Closes the tail of an oil-filled underwater motor; 600 a year. The oil stays 0.1 to 0.2 bar above the sea, down to 200 m.

Datum: motor axis and the can's end face, plus into the can; mm.

- Can: 50 outside; bore 45.2 for 7.5, tapering to 44 at 9. Three M3 screws enter radially at 60°, 180° and 300°, at +5.
- A bearing carrier starts at +14. Two posts, 5 across flats, 15.8 each side of the axis on x, end at +10.4; the cap keeps them from turning.
- Cable plugs need a strip 8 × 30 along y, from +2 inward.
- At −8: a cable socket at 0°, M8 × 1, stem 10, 12 mm hexagon with face seal; an M4 oil screw at 180°.
- At −17: a cover 48 across, four M2.5 screws on radius 21 at 45°. It clamps a rolling diaphragm, rim 36 × 1.5, working in a 32 cylinder; its crown must stop at −13.7.

With the sea's pressure balanced, the cap holds back only 0.2 bar. Acetal is enough, and neither corrodes nor needs a coating. Walls of 10 mm would sink in a mould, and the seal faces need accuracy, so the cap is turned from bar and then milled.

The spigot is stepped like the can: 45.1 across beside the screws, 43.9 beyond. The O-ring, 40 × 2, sits in the narrow part on a 40.8 root, squeezed by (2 − 1.6) / 2 = 20 per cent. It passes the screw holes in the wider mouth untouched, and the threads stay on its wet side.

From the other end, a 1.2 deep seat squeezes the diaphragm's rim by a fifth. The 32 cylinder ends in a shoulder round the 24 oil bore, which stops the crown.

Two slots cross the nose. One, 6 wide, takes the posts and keys the carrier; the other, 9 wide and 13 deep, clears the plugs. Flats at ±22.5 give socket and oil screw a plane to seal on.

The model, in build123d:

```python
"""Tail cap. z runs into the can, whose end face, the brief's datum, lies at z = 21."""

from functools import cache
from math import cos, radians, sin, tan
from build123d import *

def polar(r, angle):
    return r * cos(radians(angle)), r * sin(radians(angle))


CAN_R = 25
CAN_BORE_R = 22
CAN_FROM = 21
CARRIER_FROM = 35
MOUTH_STEP = 0.6
MOUTH_L = 7.5


def spigot_step(radius, shoulder, inward):
    """The part of a spigot that fills the can's stepped mouth, from its shoulder in."""
    return [(radius + MOUTH_STEP, shoulder), (radius + MOUTH_STEP, shoulder + inward * MOUTH_L), (radius, shoulder + inward * (MOUTH_L + MOUTH_STEP))]


RADIAL_SCREWS = (60, 180, 300)
RADIAL_Z = 26
ARMS = (45, 135, 225, 315)
COVER_T = 4
COVER_SCREWS = [polar(21, a) for a in ARMS]
CYLINDER_R = 16
PISTON_TOP = 2.5
PISTON_STROKE = 8
OIL_R = 12
DIAPHRAGM_R = 18
DIAPHRAGM_SEAT = 1.2
DIAPHRAGM_T = 0.8
CYLINDER_TO = PISTON_TOP + PISTON_STROKE / 2 + DIAPHRAGM_T
PORT_Z, TAIL_FLAT, TAIL_FLAT_TO, TAIL_GROOVE = 13, 22.5, 20, (30.2, 2.65, 20.4)  # start, width and root for an O-ring 40 x 2
TAIL_OUTSIDE = [(CAN_R - 0.5, COVER_T), (CAN_R, COVER_T + 0.5), (CAN_R, CAN_FROM), *spigot_step(CAN_BORE_R - 0.05, CAN_FROM, 1), (CAN_BORE_R - 0.05, CARRIER_FROM - 0.5), (CAN_BORE_R - 0.55, CARRIER_FROM)]
TAIL_RECESS = [(DIAPHRAGM_R + 0.2, COVER_T), (DIAPHRAGM_R + 0.2, COVER_T + DIAPHRAGM_SEAT), (CYLINDER_R, COVER_T + DIAPHRAGM_SEAT), (CYLINDER_R, CYLINDER_TO), (OIL_R, CYLINDER_TO)]
POST_SLOT, PLUG_SLOT = (37.6, 6, 5), (35, 9, 13)  # length, width and depth: for the two posts, which key the carrier to the tail cap, and for the cable plugs
CAN_TAP = (3, 6.7)
COVER_TAP = (2.5, 7)
PITCH = {1.6: 0.35, 2: 0.4, 2.5: 0.45, 3: 0.5, 4: 0.7, 5: 0.8, 6: 1}
DOWN = (Align.CENTER, Align.CENTER, Align.MAX)


def outline(points, plane=Plane.XY):
    """A closed outline through the points; a third number rounds that corner."""
    with BuildSketch(plane) as sketch:
        corners = [p[:2] for p in points]
        clockwise = sum(a[0] * b[1] - a[1] * b[0] for a, b in zip(corners, corners[1:] + corners[:1])) < 0
        Polygon(*(corners[::-1] if clockwise else corners), align=None)
        for p in points:
            if len(p) > 2 and p[2]:
                fillet(sketch.vertices().sort_by_distance((*p[:2], 0))[0], p[2])
    return sketch.sketch


def half_section(points):
    """The half section (r, z) of a round piece."""
    return outline(points, Plane.XZ)


def grooved(radius, start, width, root):
    """A groove's four corners in a half section, in rising z."""
    return [(radius, start), (root, start), (root, start + width), (radius, start + width)]


def facing(origin, outward, across=None):
    """A place on a face: its z points out of the material."""
    return Plane(origin, x_dir=across, z_dir=outward).location


def radial(radius, angle, z):
    """A place on a round wall, its z pointing away from the axis."""
    return facing((*polar(radius, angle), z), (*polar(1, angle), 0), (0, 0, 1))


def drill_depth(d, depth):
    """How deep the tap drill's full diameter goes for a blind thread."""
    return depth + 3 * PITCH[d]


@cache
def tap_form(d, depth):
    core, deep = (d - PITCH[d]) / 2, drill_depth(d, depth)
    with BuildPart() as form:
        revolve(half_section([(0, 0), (d / 2, 0), (d / 2, -depth), (core, -depth), (core, -deep), (0, -deep - core * tan(radians(31)))]), Axis.Z)
    return form.part


def tapped(d, depth):
    """A blind tapped hole at each of the current locations."""
    add(tap_form(d, depth), mode=Mode.SUBTRACT)


def drilled(d, depth):
    Cylinder(d / 2, depth, align=DOWN, mode=Mode.SUBTRACT)


def tail_slots():
    """The plan and the depth of each slot across the tail cap's nose."""
    slots = []
    for (length, width, depth), angle in ((PLUG_SLOT, 90), (POST_SLOT, 0)):
        with BuildSketch(Plane.XY.offset(CARRIER_FROM)) as plan:
            SlotOverall(length, width, rotation=angle)
        slots.append((plan.sketch, depth))
    return slots


slots = tail_slots()
with BuildPart() as cap:
    revolve(half_section(TAIL_OUTSIDE[:-2] + grooved(CAN_BORE_R - 0.05, *TAIL_GROOVE) + TAIL_OUTSIDE[-2:] + [(OIL_R, CARRIER_FROM)] + TAIL_RECESS[::-1]), Axis.Z)
    for plan, depth in slots:
        extrude(plan, -depth, mode=Mode.SUBTRACT)
    with Locations(*[(s * (TAIL_FLAT + 5), 0, TAIL_FLAT_TO) for s in (-1, 1)]):
        Box(10, 2 * CAN_R, TAIL_FLAT_TO, align=DOWN, mode=Mode.SUBTRACT)
    for angle, thread in ((0, 8), (180, 4)):  # the socket, the oil screw
        with Locations(radial(TAIL_FLAT, angle, PORT_Z)):
            drilled(thread, TAIL_FLAT - 5)
    with Locations(*[radial(CAN_BORE_R + MOUTH_STEP, a, RADIAL_Z) for a in RADIAL_SCREWS]):
        tapped(*CAN_TAP)
    with Locations(*[facing((x, y, COVER_T), (0, 0, -1)) for x, y in COVER_SCREWS]):
        tapped(*COVER_TAP)

result = cap.part
```
